On each side of a toy car's base a child can plug a fin that stays where it is set, or an idle wheel; the piece that turns under it is needed 200,000 times a year, two per car. It runs on a fixed plastic spindle that tapers from 7.0 mm at the root to 6.7 mm at the tip. Measured outward from the piece's inner face, the spindle ends at 8.5 mm, a 13 mm foam washer presses from behind, and a fork with a 9.2 mm slot, lowered from above between 1.0 and 2.2 mm, must keep the piece on. The plugged part has a 9.76 mm round socket from 2.9 to 8.7 mm, on a wheel with two small catches 2.9 mm inside its mouth. A leaning child puts 50 N on a wheel at 17.4 mm.

The spindle fills the middle, so this is a sleeve, moulded in acetal to turn easily on ABS. Its bore follows the spindle's taper with about 0.15 mm of play, and the pin that forms it draws out from the back. Two splits shape the outside.

At the inner end a flange 12.4 mm across and 0.9 mm thick spreads the foam's pressure and stays behind the fork. The neck is 8.8 mm, free in the 9.2 mm slot. Beyond it the sleeve grows to 9.8 mm, the size of a block stud, and carries a groove for the catches.

The neck's wall is under 1 mm, but the spindle backs it. A wheel's load acts 9 mm beyond the sleeve's end, so it tilts the sleeve on the spindle. A fin's socket ends with the sleeve, so there is no room for a key further out; a plugged wheel is held by grip and catches alone.

CAD program (CadQuery, mm):

```python
"""Free stub."""

from math import radians, tan
import cadquery as cq

PIN_SLOPE = tan(radians(0.8))  # draft of bosses, tubes and core pins
STUD_D = 9.8
SOCKET_DEEP = 5.8  # the round part of each stub goes in so far
CATCH = (0.1, 2.9, 3.25)  # two in each socket click into the stub's groove: height, crest from and to
CATCH_RAMP = 3  # both ramps rise 1 in 3, so that a wheel goes on and off at about 40 N
WHEEL_Y = 32.2
WAIST_Y = 31.5
STUB_END = WHEEL_Y + SOCKET_DEEP
SPINDLE = (6.7, 3.2)  # diameter at the tip, core
SPINDLE_Y = 28.65  # face of the wall that it stands on
PAD = (13, 1, 0.65)  # foam washer behind the stub: diameter, thickness free and fitted
FREE_STUB_Y = SPINDLE_Y + PAD[2]
FREE_FLANGE = (12.4, 0.92)
FREE_NECK = 8.8


def post(radius, height):
    """A drafted round boss or core pin on z = 0, with that radius at its tip; it hangs down if height is negative."""
    return cq.Solid.makeCone(
        radius + abs(height) * PIN_SLOPE, radius, abs(height), cq.Vector(0, 0, 0), cq.Vector(0, 0, height)
    )


def catch(play):
    """Section of a ramped ridge on the wall of a wheel's socket, or with play its groove in a stub."""
    high, start, end = CATCH
    crest, back, run = STUD_D / 2 - high, STUD_D / 2 + 0.15, (high + 0.15) * CATCH_RAMP
    return [(back, start - run - play), (crest, start - play), (crest, end + play), (back, end + run + play)]


top, shoulder, neck = STUB_END - FREE_STUB_Y, WAIST_Y + 0.3 - FREE_STUB_Y, FREE_NECK / 2
flange, thick = FREE_FLANGE[0] / 2, FREE_FLANGE[1]

body = (
    cq.Workplane("XZ")
    .polyline([
        (0, 0), (flange, 0), (flange, thick - 0.3), (flange - 0.3, thick), (neck, thick), (neck, shoulder),
        (STUD_D / 2, shoulder), (STUD_D / 2, top - 0.3), (STUD_D / 2 - 0.3, top), (0, top),
    ])
    .close()
    .revolve(360, (0, 0, 0), (0, 1, 0))
)
groove = (
    cq.Workplane("XZ", origin=(0, 0, WHEEL_Y - FREE_STUB_Y))
    .polyline(catch(0.05))
    .close()
    .revolve(360, (0, 0, 0), (0, 1, 0))
)

result = (
    body.cut(groove)
    .cut(cq.Workplane(obj=post(SPINDLE[0] / 2 + 0.08, top)))
    .cut(cq.Workplane(obj=cq.Solid.makeCone(SPINDLE[0] / 2 + 0.5, SPINDLE[0] / 2, 0.5)))
)
```
